Under a scale's platform, a short lever hands its share of the load to a long lever that passes above it. This link joins the two.

Datum: the short lever's knife edge.
- Short lever: 4 mm thick, with a 6 mm square pivot standing on its corner. The edge points down, and the lever reaches 6.8 mm below it.
- Long lever: also 4 mm thick, with the same pivot. Its edge points up, 35.5 mm directly above the datum.
- Both pivots stand out 14 mm on each side of their lever and are already pressed in when the link is fitted.
- Both levers rock by a small fraction of a degree; the link must follow freely and not wear.
- Pull: up to 260 N, with the whole load on the rear of the platform.
- Room: 25 mm below the datum to the floor, 46 mm above it.
- Dry indoor air; 4,000 a year.

Because the pivots are in place first, closed eyes can't go on. Each leg therefore has two open hooks, both facing the same way. Their 8.8 mm mouths pass the pivot's 8.5 mm diagonal, and a 2.5 mm lip keeps it from sliding out.

The link is a U of 2 mm DC01 sheet, laser cut and formed, with 6 mm between the legs: 1 mm of play each side of the lever. The bridge lies at the bottom, 3 mm below the short lever.

In each hook a V of 110 degrees takes the 90 degree edge, so it can rock 10 degrees either way. The seats are shaved in line after forming and case hardened.

Beside the mouths only a 5.25 mm spine is left in each leg. With 260 N acting 8.4 mm off its middle, it sees about 130 MPa.

The model, in CadQuery:

```python
"""Centre hanger. z = 0 is the underside of its bridge, 11.8 mm below the short lever's knife edge; LEVER_Z, EDGE_Z and CENTRE_HANGER_Z count from the floor."""

from math import radians, sin, sqrt, tan
import cadquery as cq

PIVOT = 6
EDGE = PIVOT / sqrt(2)
VEE = 110
VEE_ROOT = 1
EYE_W = 11.5
LIP, MOUTH, HOOK_FRONT, HOOK_SPINE, HOOK_FOOT = 2.5, 8.8, 6.5, 14, 6  # an open hook goes on after its pivot is pressed in
LINK_T = 2
NARROW = 6
LEVER_Z = 30
TAIL_RISE = 27
EDGE_Z = LEVER_Z - EDGE  # the short lever's knife edge
CENTRE_HANGER_Z = 14


def outline(*corners):
    """A prism along X through corners (y, z) or (y, z, radius)."""
    prism = (
        cq.Workplane("YZ")
        .polyline([corner[:2] for corner in corners])
        .close()
        .extrude(NARROW / 2 + 2 * LINK_T, both=True)
    )
    for y, z, *radius in corners:
        if radius:
            prism = prism.edges("|X").edges(cq.selectors.NearestToPointSelector((0, y, z))).fillet(radius[0])
    return prism


def stirrup(side, inside):
    """A U with its bridge on z = 0 and its legs up, cut to the side view (y, z)."""
    t = LINK_T
    width, height = 4 * HOOK_SPINE, side.val().BoundingBox().zmax + 1
    gap = (
        cq.Workplane("XY", origin=(0, 0, t))
        .box(inside, width, height, centered=(True, True, False))
        .edges("|Y and <Z")
        .fillet(t / 2)
    )
    return (
        cq.Workplane("XY")
        .box(inside + 2 * t, width, height, centered=(True, True, False))
        .edges("|Y and <Z")
        .fillet(t / 2 + t)
        .cut(gap)
        .intersect(side)
    )


def vee(height, stock=0, radius=VEE_ROOT):
    """The corner of a V seat, whose round root lies on the origin, and the point of its flank at that height; stock is left for shaving."""
    half = radians(VEE / 2)
    apex = stock - radius * (1 / sin(half) - 1)
    return (0, apex, radius), ((height - apex) * tan(half), height, 1)


def hook(stock=0):
    """An eye that is open toward +y: the pivot comes in over the lip and drops into the V."""
    root, lip = vee(LIP, stock)
    back = (-EYE_W / 2, root[1] + EYE_W / 2 / tan(radians(VEE / 2)), 1)
    return outline(root, lip, (HOOK_FRONT + 5, LIP), (HOOK_FRONT + 5, LIP + MOUTH), (-EYE_W / 2, LIP + MOUTH, 4), back)


def hung(seat, opening):
    """The opening turned over, so that its V lies at the far end of a leg."""
    return opening.mirror("XY").translate((0, 0, seat))


def hook_side(seat, stock):
    """Side view of a leg with a hook at its end."""
    return outline(
        (-HOOK_SPINE + 3, 0),
        (HOOK_FRONT, 0),
        (HOOK_FRONT, seat + HOOK_FOOT - 1, 4),
        (-HOOK_SPINE + 3, seat + HOOK_FOOT - 1, 7),
    ).cut(hung(seat, hook(stock)))


CENTRE_SEATS = (EDGE_Z - CENTRE_HANGER_Z, LEVER_Z + TAIL_RISE + EDGE - CENTRE_HANGER_Z)
stock = 0

side = hook_side(CENTRE_SEATS[1], stock).cut(hook(stock).translate((0, 0, CENTRE_SEATS[0])))

result = stirrup(side, NARROW)
```
